- Clamps a thin toothed wheel to the end of its shaft. Carrier tape turns the wheel by its sprocket holes, to count travel.
- The wheel is 0.8 mm thick, with a 10.1 mm bore and a 37.2 mm root diameter, from which the pins stand out.
- Behind it is a shaft flange 30 mm across. A 10 mm nose on the shaft centres the wheel and ends 0.1 mm short of its front face.
- The nose has an M3 thread, 5 mm deep.
- The shaft's axis is 19.3 mm above the tape's ledge. Tape up to 0.6 mm thick passes below.
- Load: only the friction of two small ball bearings.
- Clean room air; 150 needed a year.

This is a washer with one job: press the wheel flat against the flange. Because the shaft's nose ends 0.1 mm below the wheel's face, a flat cap bears on the wheel and not on the nose, and needs no recess.

I make it 34 mm across. It covers the thin wheel to within 1.6 mm of its root and leaves the pins free. Its rim then passes 2.3 mm above the ledge, 1.7 mm clear of the thickest tape.

It is 2 mm thick with a 3.4 mm hole, so an M3 x 6 screw still has 3.9 mm of thread. Aluminium 6061 is turned and parted off from 35 mm bar. The outer front edge has a 0.4 mm chamfer, as hands work nearby.

The model, in build123d:

```python
"""Pin wheel cap."""

from build123d import *

CLEAR = {2.5: 2.9, 3: 3.4, 4: 4.5, 5: 5.5, 6: 6.6}
COUNT_CAP_D = 34
COUNT_CAP_T = 2


def turn(steps, bore=0, edge=0.4, lead=0):
    """A turned body about z from (diameter, from, to) steps; its two ends are chamfered by edge, and its bore by lead."""
    rim = [(d / 2, z) for d, a, b in steps for z in (a, b)]
    (r0, z0), (r1, z1) = rim[0], rim[-1]
    if edge:
        rim = [(r0 - edge, z0), (r0, z0 + edge), *rim[1:-1], (r1, z1 - edge), (r1 - edge, z1)]
    hole = [(bore / 2 + lead, z1), (bore / 2, z1 - lead), (bore / 2, z0 + lead), (bore / 2 + lead, z0)] if lead else [(bore / 2, z1), (bore / 2, z0)]
    revolve(Face(Wire.make_polygon([(r, 0, z) for r, z in rim + hole])), Axis.Z)


with BuildPart() as cap:
    turn([(COUNT_CAP_D, 0, COUNT_CAP_T)], CLEAR[3], 0)
    chamfer(cap.faces().sort_by(Axis.Z)[-1].outer_wire().edges(), 0.4)

result = cap.part
```
